Outside a rover's 2 mm aluminium hull wall sits a shock absorber's bracket, held by two M4 screws, one 9 mm above its centre and one 9 mm below. The screws need threads inside the wall, and no water may come in by their holes. The shock's eye stands 47 mm out from the wall. Over a rail at walking pace with the load on, it pushes up with about 430 N, a moment of 20 N m that the bare wall can't take. The hull's flat rim, an 18 mm wide bar along the wall, has its underside 40.5 mm above the bracket's centre. At four of the six places the flange of a cross rib lies 69 mm below the centre. The hull there is welded aluminium sheet. With six to a rover, 120 are needed a year.

A moment of 20 N m on two screws 18 mm apart would buckle the wall locally. A stiffener that runs 109.5 mm, from the rib's level up to the rim, carries it into the rim bar and, at four of the six places, into a rib.

I fold it as a channel from 1.5 mm 5052: 20 mm wide, with its web flat on the wall and two 10 mm flanges standing into the hull. The flanges give the depth that a flat strip would lack, and they stay under the 18 mm rim bar, so the head can be welded to it.

Two 5.4 mm holes take self-clinching M4 nuts. Between the bends there are 13 mm of flat, enough for the nuts' 7.9 mm bodies. The channel is welded to the wall all round, and thread-locker seals the nuts' threads, so that no water gets into the hull by the screw holes.

CAD program (CadQuery, mm):

```python
"""Long backing channel. Behind a middle or rear shock: it spans the wall from the height of the ribs' flanges to the rim.
The origin is level with the bracket's centre, on the wall's inner face; y is up and z points out of the hull."""

import cadquery as cq

SKIN = 1.5  # this channel, the ribs and the rim bar
BEND_R = 2
RIM_Z = 311
SHOCK_TOP = (182, 269)
BRACKET_PITCH = 18
BACKING_FLANGE = 10
LONG_BACKING_W = 20
RIB_Z = 200


def both(v):
    return -v, v


CLINCH = {3: (4.2, 6.3, 1.5), 4: (5.4, 7.9, 2), 5: (6.4, 8.7, 2)}  # hole, body, height
BRACKET_HOLES = [(0, y) for y in both(BRACKET_PITCH / 2)]
width = LONG_BACKING_W
ends = [z - SHOCK_TOP[1] for z in (RIB_Z, RIM_Z - SKIN)]
t = SKIN

low, high = ends
inside = (
    cq.Workplane("XY", origin=(0, low, -BACKING_FLANGE))
    .box(width - 2 * t, high - low, BACKING_FLANGE - t, centered=(True, False, False))
    .edges("|Y and >Z")
    .fillet(BEND_R)
)
channel = (
    cq.Workplane("XY", origin=(0, low, -BACKING_FLANGE))
    .box(width, high - low, BACKING_FLANGE, centered=(True, False, False))
    .edges("|Y and >Z")
    .fillet(BEND_R + t)
    .cut(inside)
    .faces(">Z")
    .workplane(origin=(0, 0, 0))
    .pushPoints(BRACKET_HOLES)
    .hole(CLINCH[4][0])
)

result = channel
```
